A folding arm carries one rotor drive of a toy quadcopter. Datum: x outwards along the arm, z up from its underside with the cover on, mm.
- Hinge post at (0, -5.5), 5.0 across at z 4.1, narrowing 0.5° a side; the body bears at z 4.12 and 10.18. The arm folds by 119.9°, clockwise from above.
- Sprung bump, radius 0.9, 6.1 from the hinge, at 152.5° from x when spread; it must click at both ends.
- Motor 8 x 16, axis z 6, front face x 68.4; two 0.7 leads leave upwards at the hinge.
- Rotor axis (77.5, 0): bush 4 x 2 from z 10.2; under it a crown wheel 15.5 across, its rim and teeth at z 7.2-8.9; the propeller's 4.8 neck reaches down to z 13.4.
- Cover, 1.4 thick, from below: 1.4 x 5 screws at (44, 0), (67.4, ±6.4), (88.8, 0); keys at x 12-18, y 2.95-4.25 and -1.45 to -2.75, z 5.6-7.6.
- Blade guard, clipped on: a pocket 11 wide and 0.6 deep in the ledge at z 7.8, and at the tip a clip's seat 5 wide and 0.4 deep, from z 3.6 up.
- Lift 0.43 N; 3.1 N upwards at x 82 in landing.
- 300,000 a year.

Motor, leads and bush all go in from below, so the arm is an open trough, 11 mm wide and 10.5 mm high (11.9 mm with its cover), moulded in ABS with 1 mm walls.

The landing load sets the root: 3.1 N × 82 mm = 254 N·mm, where only 5.9 mm of height is left for arm and cover together. Two spines, 1.1 mm thick, run out from there into the full section, with the leads between them. Webs meet the cover's keys end to end, so the cover bears too.

The flanks of two cradle ribs stand 7.8 mm apart and grip the 8 mm can. The bush is pressed into 3.95 mm against a shoulder, which takes the lift. Above it, a well 4.9 mm wide lets the propeller's neck in.

The hinge knuckle is hollow, so the leads can pass round the post and leave through a slot in its top. Two small ribs outside it ride over the sprung bump, one near each end of the fold. Slots above the motor let its heat out.

The part in CadQuery (millimetres):

```python
"""Front right arm."""

import math
import cadquery as cq

WALL, ARM_WALL = 1.1, 1.0
DRAFT, RIB_DRAFT = 1.0, 0.6
RIB = 1.0
LEAST_DRAFT = 0.5
PILOT_D, BOSS_D = 1.1, 3.0
LONG_SCREW = 5
SIDES = (-1, 1)
HOOK_PLAY = 0.04
FRONT_ANGLE = 117.5
FRONT_FOLD = 119.9  # a folded front arm rests against the top shell
REACH, OFFSET = 77.5, 5.5
ARM_W, ARM_H, COVER_T = 11, 11.9, 1.4
ROOT_Z, FRONT_ROOT_TOP = 4.2, 10.1
ROOT_SIDE, ROOT_HEEL, RAMP_X, RAMP_L, RAMP_SKEW = 4, 4.5, 21, 4.3, 0.36
KNUCKLE_R = 5.2
POST_D = 5
POST_PLAY = 0.1
SPINE_X, SPINE_Y, KEY_X = (2.5, 30), (-2.2, 0.7), (12, 18)  # two spines, with the leads between them and the cover's keys outside them
WIRE_ANGLE = 150
WIRE_SLOT = 2.4
CLICK_R, CLICK_AT, CLICK_LEAD = 0.8, 5, 9  # ribs on the knuckle
POD_R, POD_H, CAP_R, CAP_H, CAP_BOSS_H, CAP_BOSS_D = 9.6, 13, 8.7, 14, 14.5, 6.7
EGG_SHIFT, EGG_A, EGG_B, EGG_H = 2.5, 10.9, 9.1, 7.8
SOCKET_W, SOCKET_LIP, SOCKET_DEPTH = 11, 1.4, 0.6  # the blade guard's socket in the egg's ledge: a shallow pocket
CLIP_W, CLIP_Z, CLIP_DEPTH = 5, 3.6, 0.4
NECK_X, NECK_W = 67.4, 13.2
EAR_Y, EAR_D, EAR_H = 6.4, 3.6, 8.5
MID_SCREW_X, TIP_SCREW_X, SINK = 44, 88.8, 0.45
TOP_VENT_X, TOP_VENT_Y, VENT_L = (51.5, 57.5, 63.5), 3, 4
MOTOR_D = 8
MOTOR_L = 16
MOTOR_X = 68.4
MOTOR_Z = 6
CRADLE_X, CRUSH, CRADLE_TIGHT = (54.5, 66.7), 0.05, 0.2  # the can is pressed between the cradles' flanks, and the cover's saddles shut it in
BUSH_BORE, BUSH_D, BUSH_L, BUSH_TIGHT, BUSH_BOSS_D = 1.5, 4, 2, 0.05, 6  # sintered bush 1.5 x 4 x 2
TOP_BUSH_Z = 10.2  # shut in between its shoulder and the crown wheel
WELL_Z, WELL_D = 13.1, 4.9  # the hub's neck reaches into a well in the pod's cap


def tan(degrees):
    return math.tan(math.radians(degrees))


def polar(r, degrees, x=0, y=0):
    return x + r * math.cos(math.radians(degrees)), y + r * math.sin(math.radians(degrees))


def inset(points, by):
    """An anticlockwise outline with all its sides moved inward."""
    moved = []
    for a, b, c in zip(points[-1:] + points, points, points[1:] + points[:1]):
        u = cq.Vector(b[0] - a[0], b[1] - a[1], 0).normalized()
        v = cq.Vector(c[0] - b[0], c[1] - b[1], 0).normalized()
        k = by / (1 + u.dot(v))
        moved.append((b[0] - (u.y + v.y) * k, b[1] + (u.x + v.x) * k))
    return moved


def prism(points, z0, z1, draft=0):
    """The outline at z0, narrowing by the draft on its way to z1."""
    return (
        cq.Workplane(origin=(0, 0, z0))
        .polyline(points).close()
        .workplane(offset=z1 - z0)
        .polyline(inset(points, abs(z1 - z0) * tan(draft))).close()
        .loft(ruled=True)
    )


def slab(xs, ys, z0, z1, draft=0):
    (x0, x1), (y0, y1) = sorted(xs), sorted(ys)
    return prism([(x0, y0), (x1, y0), (x1, y1), (x0, y1)], z0, z1, draft)


def about(middle, size):
    return middle - size / 2, middle + size / 2


def post(x, y, z0, z1, d, draft=0):
    """A round boss or core pin of diameter d at z0, narrowing by the draft on its way to z1."""
    h = z1 - z0
    if draft:
        return cq.Workplane(obj=cq.Solid.makeCone(d / 2, d / 2 - h * tan(draft), h, cq.Vector(x, y, z0)))
    return cq.Workplane(origin=(x, y, z0)).circle(d / 2).extrude(h)


def across(profile, y0, y1, skew=0):
    """A profile of (x, z) points drawn out from y0 to y1; skew shifts it in x for each mm of y."""
    wire = cq.Wire.makePolygon([cq.Vector(x + skew * y0, y0, z) for x, z in profile], close=True)
    return cq.Workplane(obj=cq.Solid.extrudeLinear(wire, [], cq.Vector(skew * (y1 - y0), y1 - y0, 0)))


ARM_SCREWS = [(MID_SCREW_X, 0, SINK), (NECK_X, -EAR_Y, 0), (NECK_X, EAR_Y, 0), (TIP_SCREW_X, 0, SINK)]


def underside(z):
    """All that lies under a surface z above the arm's underside, with its slanted ramp."""
    return across([(-30, ROOT_Z + z), (RAMP_X, ROOT_Z + z), (RAMP_X + RAMP_L, z), (120, z), (120, -60), (-30, -60)], -30, 30, RAMP_SKEW)


def egg(by, top, draft=DRAFT):
    """The egg-shaped foot of a pod."""
    less = by + top * tan(2 * draft)
    return (
        cq.Workplane(origin=(REACH + EGG_SHIFT, 0, 0))
        .ellipse(EGG_A - by, EGG_B - by)
        .workplane(offset=top)
        .ellipse(EGG_A - less, EGG_B - less)
        .loft(ruled=True)
    )


def arm_skin(top, by=0):
    """An arm with its hinge on the +Y side, as one solid."""
    side = ARM_W / 2
    outline = [
        (REACH - 4, -side),
        (REACH - 4, side),
        (RAMP_X + 3.8, side),
        (RAMP_X + 1.5, ROOT_SIDE),
        (7.2, ROOT_SIDE),
        polar(KNUCKLE_R - 0.3, 35, 0, OFFSET),
        polar(KNUCKLE_R - 0.15, 228, 0, OFFSET),
        (ROOT_HEEL, -side),
    ]
    step = RAMP_X - 0.5 + by
    skin = (
        prism(inset(outline, by), 0, ARM_H - by, DRAFT)
        .union(post(0, OFFSET, ROOT_Z - 1, ARM_H, 2 * (KNUCKLE_R - by), DRAFT / 2))
        .cut(across([(-20, top - by), (step, top - by), (step + 2, ARM_H - by + 0.2), (step + 2, 20), (-20, 20)], -20, 20, RAMP_SKEW))
        .union(post(REACH, 0, 0, POD_H - by, 2 * (POD_R - by), DRAFT))
        .union(egg(by, EGG_H - SOCKET_DEPTH - by if by else EGG_H))
    )
    if not by:
        skin = skin.union(slab((NECK_X, REACH), about(0, NECK_W), 0, ARM_H + 0.4, DRAFT))
        for s in SIDES:
            skin = skin.union(post(NECK_X, s * EAR_Y, 0, EAR_H, EAR_D, DRAFT))
    return skin


top, ceiling = FRONT_ROOT_TOP, ARM_H - ARM_WALL / 2
inboard = 90 + FRONT_ANGLE

arm = arm_skin(top)
for a in (inboard - CLICK_LEAD, inboard - FRONT_FOLD + CLICK_LEAD):
    arm = arm.union(post(*polar(CLICK_AT, a, 0, OFFSET), ROOT_Z, top, 2 * CLICK_R, RIB_DRAFT))
arm = (
    arm.union(post(REACH, 0, POD_H, CAP_H, 2 * CAP_R, 20))
    .union(post(REACH, 0, CAP_H, CAP_BOSS_H, CAP_BOSS_D))
    .cut(arm_skin(top, ARM_WALL))
    .cut(underside(COVER_T))
)

# the cap imitates the spokes of a brushless motor
spokes = cq.Sketch().circle(CAP_R - 1.5).circle(BUSH_BOSS_D / 2 + 0.6, mode="s")
for angle in (30, 90, 150):
    spokes = spokes.rect(2 * CAP_R, 1.3, angle, mode="s")
arm = arm.cut(cq.Workplane(origin=(REACH, 0, CAP_H)).placeSketch(spokes).extrude(POD_H + 0.1 - CAP_H))

# motor cradle, spines of the root with webs for the cover's keys, a back for the clip's seat, bush seat and screw bosses
inner = about(0, ARM_W - ARM_WALL)
flanks = slab((0, REACH), about(0, MOTOR_D - CRADLE_TIGHT), 0, MOTOR_Z + 1)
motor_seat = (
    cq.Workplane("YZ", origin=(MOTOR_X - MOTOR_L, 0, MOTOR_Z))
    .circle((MOTOR_D - CRUSH) / 2)
    .extrude(MOTOR_L)
    .intersect(slab((0, REACH), about(0, MOTOR_D - CRADLE_TIGHT), 0, ARM_H))
)
for x in CRADLE_X:
    arm = arm.union(slab(about(x, RIB), inner, MOTOR_Z - 1.2, ceiling, -RIB_DRAFT).cut(flanks).cut(motor_seat))

ribs = [slab((x, SPINE_X[1]), about(y, WALL), ROOT_Z + COVER_T, ARM_H, -RIB_DRAFT) for x, y in zip((0, SPINE_X[0]), SPINE_Y)]
ribs += [
    slab((x + s * HOOK_PLAY, x + s * RIB), (y, 10 * t), ROOT_Z + COVER_T, ARM_H, -LEAST_DRAFT)
    for x, s in zip(KEY_X, SIDES)
    for y, t in zip(SPINE_Y, SIDES)
]
ribs.append(slab((TIP_SCREW_X, REACH + 20), about(0, 2 * CLIP_W), COVER_T, EGG_H, -RIB_DRAFT))
within = arm_skin(top, ARM_WALL / 2)
for rib in ribs:
    arm = arm.union(rib.intersect(within))

arm = (
    arm.union(
        slab((MOTOR_X + 0.1, MOTOR_X + 0.1 + RIB), inner, MOTOR_Z - 2, POD_H - ARM_WALL + 0.05, -RIB_DRAFT)
        .cut(slab(about(MOTOR_X, 4), (-2.1, 2.1), MOTOR_Z + 2.2, 0, -DRAFT))
    )
    .union(slab((MOTOR_X - MOTOR_L - 0.1 - RIB, MOTOR_X - MOTOR_L - 0.1), (-1.3, 1.3), MOTOR_Z + 2.2, ceiling))
    .union(post(MID_SCREW_X, 0, COVER_T, ceiling, BOSS_D + 0.2, -RIB_DRAFT))
    .union(post(TIP_SCREW_X, 0, COVER_T, EGG_H - ARM_WALL, BOSS_D, -RIB_DRAFT))
    .union(post(REACH, 0, TOP_BUSH_Z, POD_H, BUSH_BOSS_D))
)

# cored holes for the tapping screws, with their lead-ins
for x, y, z in ARM_SCREWS:
    arm = arm.cut(post(x, y, COVER_T, LONG_SCREW + z + 0.8, PILOT_D))
    arm = arm.cut(post(x, y, COVER_T, COVER_T + 0.25, PILOT_D + 0.3, 35))

arm = (
    arm.cut(post(REACH, 0, TOP_BUSH_Z, TOP_BUSH_Z + BUSH_L, BUSH_D - BUSH_TIGHT))
    .cut(post(REACH, 0, TOP_BUSH_Z, TOP_BUSH_Z + 0.3, BUSH_D + 0.3, 35))
    .cut(post(REACH, 0, TOP_BUSH_Z, CAP_BOSS_H, BUSH_BORE + 0.5))
    .cut(post(REACH, 0, WELL_Z, CAP_BOSS_H, WELL_D))
)

# hole for the hinge post with its wire slot, and the vents
slot_l = KNUCKLE_R - ARM_WALL - 0.1
hinge = cq.Workplane(origin=(0, OFFSET, top - ARM_WALL))
post_hole = hinge.circle((POST_D + POST_PLAY) / 2 - (top - ARM_WALL - ROOT_Z) * tan(LEAST_DRAFT)).extrude(2 * ARM_WALL)
wire_slot = (
    cq.Workplane(origin=(0, OFFSET, top - ARM_WALL))
    .transformed(rotate=(0, 0, WIRE_ANGLE))
    .center(slot_l / 2, 0)
    .rect(slot_l, WIRE_SLOT)
    .extrude(2 * ARM_WALL)
)
vents = (
    cq.Workplane(origin=(0, 0, ARM_H - ARM_WALL))
    .pushPoints([(x, s * TOP_VENT_Y) for x in TOP_VENT_X for s in SIDES])
    .rect(VENT_L, 1.3)
    .extrude(2 * ARM_WALL)
    .edges("|Z")
    .fillet(0.4)
)
arm = arm.cut(post_hole).cut(wire_slot).cut(vents)

# socket of the blade guard, and the seat of its clip
socket = (
    slab((REACH, REACH + 20), about(0, SOCKET_W), EGG_H - SOCKET_DEPTH, POD_H)
    .intersect(egg(SOCKET_LIP, POD_H, 0))
    .cut(post(REACH, 0, 0, POD_H, 2 * POD_R, DRAFT))
)
clip = slab((TIP_SCREW_X, REACH + 20), about(0, CLIP_W), CLIP_Z, EGG_H + 1, -2 * DRAFT).cut(egg(CLIP_DEPTH, POD_H))
arm = arm.cut(socket).cut(clip)

result = arm.mirror("XZ")
```
